The tilting camera ball of a drone, 140 mm across, hangs on an arm at its right, and this piece closes the arm's outer side over the tilt drive's encoder and leads. The ball's centre is the datum, with x to the right along the tilt axis. The arm ends in a flat face at x = 49.5, with pilot holes for 2.2 × 6.5 tapping screws at (y, z) = (±41, 0), (±22, −35) and (±11, 45). The outside should carry on the ball's surface and the fairing, which rises from a level circle at x = 0, z = 28, radius 63.5, to one at the neck at x = 36, z = 61, radius 17. Leads bend as far out as x = 62. The whole camera turns about the vertical, and 85 mm round that axis are free. Rain and wind reach it; 50 are made yearly.

Its outside is given by the ball and the fairing, so the choices lie in the wall, the screws and the joint.

It is a shallow cap, 20.5 mm deep, sintered in PA12 and painted to match. The double curve would need a mould, which 50 a year don't pay for. The wall is 1.5 mm, as the cap carries nothing but wind. At the axis its inner face lies at x = 68.5; the leads come nearest to the wall above the axis, with about 3 mm to spare.

Six pillars, 7.6 mm thick, run from the outer wall down to the joint. The screws sink into them through 4.8 mm bores and seat 2 mm above the arm's face. That lets a 6.5 mm screw bite 4.5 mm into the arm, and no head stands out of the curved surface.

The rim is only about 2 mm wide and has no lip. Butted dry on the arm's face, it would let rain creep in to the encoder behind it, and rain in the screws' bores would creep past the heads and out under the pillars' feet. So the rim and the pillars' feet are set in neutral-cure silicone, which gives off no acid to corrode the encoder. Water that still gets in, or condenses there, drains through a notch 5 mm wide and 3 mm deep, cut through the rim at its lowest point and kept clear of silicone. To take the cap off, the bead has to be cut, and a fresh one laid when it goes back.

The model, in build123d:

```python
"""Yoke cover."""

import functools
from build123d import *

WALL = 1.5
BALL_R = 70
YOKE_TO = 49.5
COVER_SPOTS = [(s * y, z) for y, z in ((41, 0), (22, -35), (11, 45)) for s in (1, -1)]
FAIRING = [(0, 28, 63.5), (36, 61, 17)]  # x, z, radius
DRAIN = (5, 3)  # a notch in the rim: width, depth
DOWN = (Align.CENTER, Align.CENTER, Align.MAX)
FLIP = Rot(180, 0, 0)


def sink(d, depth, places):
    """Holes that go down from each place."""
    with Locations(*places):
        Cylinder(d / 2, depth, align=DOWN, mode=Mode.SUBTRACT)


SIDEWAYS = Rot(0, 90, 0)  # z toward +x


def on_side(x, points):
    """Places on the plane x that face +x, from (y, z)."""
    return [Pos(x, y, z) * SIDEWAYS for y, z in points]


def globe(radius):
    """A ball whose poles lie on the tilt axis."""
    return Rot(90, 0, 0) * SIDEWAYS * Solid.make_sphere(radius)


def slab(x0, x1):
    return Pos(x0, -100, -100) * Solid.make_box(x1 - x0, 200, 200)


@functools.cache
def yoke_body(by):
    """The whole ball with the fairing that rises to the neck, its surface moved inward by so much."""
    with BuildPart() as body:
        for (x, z, r), top in zip(FAIRING, (0, 1)):
            with BuildSketch(Plane.XY.offset(z - top * by)):
                with Locations(Pos(x, 0) * Rot(0, 0, 180)):
                    Circle(r - by)
        loft()
        add(globe(BALL_R - by))
    return body.part


screws = on_side(YOKE_TO + 2, COVER_SPOTS)
with BuildPart() as room:
    add(yoke_body(WALL) & slab(YOKE_TO - 1, BALL_R))
    sink(7.6, 30, on_side(BALL_R, COVER_SPOTS))
with BuildPart() as cover:
    add(yoke_body(0) & slab(YOKE_TO, BALL_R + 1))
    add(room.part, mode=Mode.SUBTRACT)
    sink(2.6, 3, screws)
    sink(4.8, 20, [screw * FLIP for screw in screws])
    with Locations((YOKE_TO, 0, -40)):  # drain at the lowest point; the silicone under rim and pillars stops short of it
        Box(2 * DRAIN[1], DRAIN[0], 30, align=DOWN, mode=Mode.SUBTRACT)

result = cover.part
```
